In a cycloidal reducer, two lobed discs roll against a ring of 52 loose pins. We need the pin.
- It lies in a ground seat of 6 mm diameter, a little under half round, and may turn there.
- Bearing rings 22 mm apart close both ends, and the pin must never jam between them.
- Two hardened discs, each 10.85 mm thick, press on it side by side. The worst pin sees about 600 N from one disc at the rated load and up to 3,000 N in an emergency stop.
- Seats and lobes vary by a few thousandths of a millimetre from unit to unit. The fit must be set at assembly without reworking either, with 0 to 0.012 mm taken off the pin's diameter.
- It runs in grease.
- 104,000 a year.

At 600 N on a nearly flat flank, a 6 mm pin sees about 0.8 GPa of contact pressure over 10.85 mm, and more than twice that in an emergency stop. That calls for bearing steel 100Cr6, hardened through.

At 104,000 a year the pin is cropped from wire and chamfered in one blow, then hardened and ground centreless. A plain cylinder suits all of these steps.

The diameter is where the fit gets set. The middle grade is 5.994 mm, and grades 0.001 mm apart run from 5.988 to 6 mm. The fitter picks the one that just runs free, and all pins of a unit are of that grade.

A length of 21.8 mm leaves 0.2 mm between the bearing rings. The ends have 0.3 mm chamfers, so that the pin slides into its seat without scraping.

The part in CadQuery (millimetres):

```python
"""Ring pin."""

import cadquery as cq

PIN_D = 6
PIN_L = 21.8
PIN_PLAY = 0.006  # the middle grade; grades 0.001 apart, from 5.988 to 6, set the mesh at assembly

pin = (
    cq.Workplane("XY")
    .circle((PIN_D - PIN_PLAY) / 2)
    .extrude(PIN_L)
    .edges("%CIRCLE")
    .chamfer(0.3)
)

result = pin
```
